The upper body of a greenhouse robot is a 2 mm steel shell, lowered over the flat steel top of the hull. Along each flank something on the hull's top must guide the shell, take its screws and keep puddles away from the electrics inside.

Datum: the middle of the flank's length, on the hull's top.

- The shell's flank has 6 mm holes at −275, 0 and +275 mm, 9 mm up.
- The end walls' inner faces are at ±283 mm. A low cross bar meets the part near each end: it is 10 mm high, and lies from 277 to 281 mm from the middle.
- Electrical units begin 13 mm inside the flank's inner face. A socket's body hangs 19 mm above the hull's top.
- The arm at its peak torque can lift one flank with 600 N.
- The shell is taken off for repairs by one fitter.
- 40 a year.

A folded flange would leave open corners for water and only a thin sheet for the threads. A solid bar does all three jobs, so this is an 8 × 18 mm flat bar of S235, sawn to 562 mm and welded down along the inner side of its foot. It ends 2 mm short of each end wall.

The bar stands 0.5 mm inside the flank, which leaves the shell room to drop on. A weld in that gap would keep the shell from seating, so one unbroken 3 mm bead on the inner side holds the bar and keeps the water out. At the cross bars, whose ends stand against the bar, it turns and follows their feet. Their upright joints with the bar are welded on the end faces and ground flush, since a bead on the inner side would run into the outer threads. The electrical units begin 4.5 mm from the bar, clear of the bead. Both upper edges are bevelled 2 mm, so the shell's edge finds its way without being held exactly.

Three M5 threads go straight through the 8 mm, 9 mm above the foot. Even one M5 screw could carry the whole 600 N. The outer two holes are only 6 mm from the bar's ends, because the shell's holes sit so close to its corners. There the cross bars cover 0.5 mm of the threads' inner mouths. So the threads are cut before the cross bars are welded on, and the screws are 10 mm long, which ends them flush with the bar's inner face once they have drawn the 2 mm flank onto the bar.

The part in CadQuery (millimetres):

```python
"""Upstand."""

import cadquery as cq

UPPER_X = (-270, 300)
UPSTAND, UPSTAND_L, UPSTAND_SCREWS = (8, 18), 562, (-260, 15, 290)
UPSTAND_LEAD_IN = 2


def make_upstand():
    """Carries the shell's screws, and its bevels lead the shell on. Drawn lying: Y is up, the foot is at Y = -9, and the middle of the length at X = 15."""
    t, high = UPSTAND
    return (
        cq.Workplane("XY", origin=(sum(UPPER_X) / 2, 0, 0))
        .box(UPSTAND_L, high, t, centered=(True, True, False))
        .faces(">Y")
        .edges("|X")
        .chamfer(UPSTAND_LEAD_IN)
        .faces(">Z")
        .workplane(origin=(0, 0, t))
        .pushPoints([(x, 0) for x in UPSTAND_SCREWS])
        .hole(5)
    )


result = make_upstand()
```
